This is the swinging blade of one pole in a 400 A, 600 V switch: it closes the gap between a hinge clip and a jaw, and opens by turning 33 degrees downward. From the hinge, a 6 mm shoulder bolt, and with the blade closed and level, the jaw is centred 115 mm out and is 44 mm long; its copper leaves are 6.35 mm apart, parallel down to 12 mm below the hinge's level and flared to 20 mm below, and a 6 mm bolt crosses them 18 mm above that level. An insulating bar, 25 mm square and centred 55 mm out and 20 mm below, drives all poles together. Open contacts must stand at least 25 mm apart, the arc should form at the blade's far end, and the density may reach 3.5 A/mm² in 40 °C air; 3,000 a year.

The clips grip 6.35 mm, so the blade is laser cut from half-hard copper of that thickness and silver plated for sliding contact. The hinge hole is reamed to 6.1 mm.

Near the hinge the blade is 25 mm wide, 159 mm² or 2.5 A/mm². A 25.4 mm square window takes the drive bar, so the blade can't turn on it. The blade bulges downward there to pass current on both sides: about 92 mm² above and 56 mm² below, together 2.7 A/mm².

The upper edge dips between hinge and jaw. If it ran straight, its edge would stand only 21 mm from the jaw's near corner when open. With the dip the gap is about 32 mm.

Beyond the dip the edge rises to a horn at the far end, 14 mm above the hinge's level. It sits deepest in the jaw, so it leaves last, and the arc burns there and not on the surfaces that carry the steady current.

The part in build123d (millimetres):

```python
"""Moving contact. Its edge rises to a horn, which leaves the jaw last and draws the arc at the blade's far end."""

from build123d import *

BAR_T = 6.35
CLIP_W = 44
SPAN = 115
CROSSBAR = Vector(55, -20)
SQUARE = 25


def outline(points, radius=0):
    with BuildSketch() as sketch:
        with BuildLine():
            Polyline(*points, close=True)
        make_face()
        if radius:
            fillet(sketch.vertices(), radius)
    face = sketch.face()
    return face if face.normal_at().Z > 0 else -face


half, tip, boss = 12.5, SPAN + CLIP_W / 2, SQUARE / 2 + 9
u, v, _ = CROSSBAR
edge = [(0, -half), (u - boss, -half), (u - boss, v - boss), (u + boss, v - boss), (tip, -12), (tip, 14), (90, -2), (60, half), (0, half)]
with BuildPart() as p:
    with BuildSketch() as sketch:
        add(outline(edge))
        fillet(sketch.vertices().filter_by(lambda at: at.X > 1), 3)
        Circle(half)
        Circle(3.05, mode=Mode.SUBTRACT)
        with Locations(CROSSBAR):
            Rectangle(SQUARE + 0.4, SQUARE + 0.4, mode=Mode.SUBTRACT)
    extrude(amount=BAR_T)

result = p.part
```
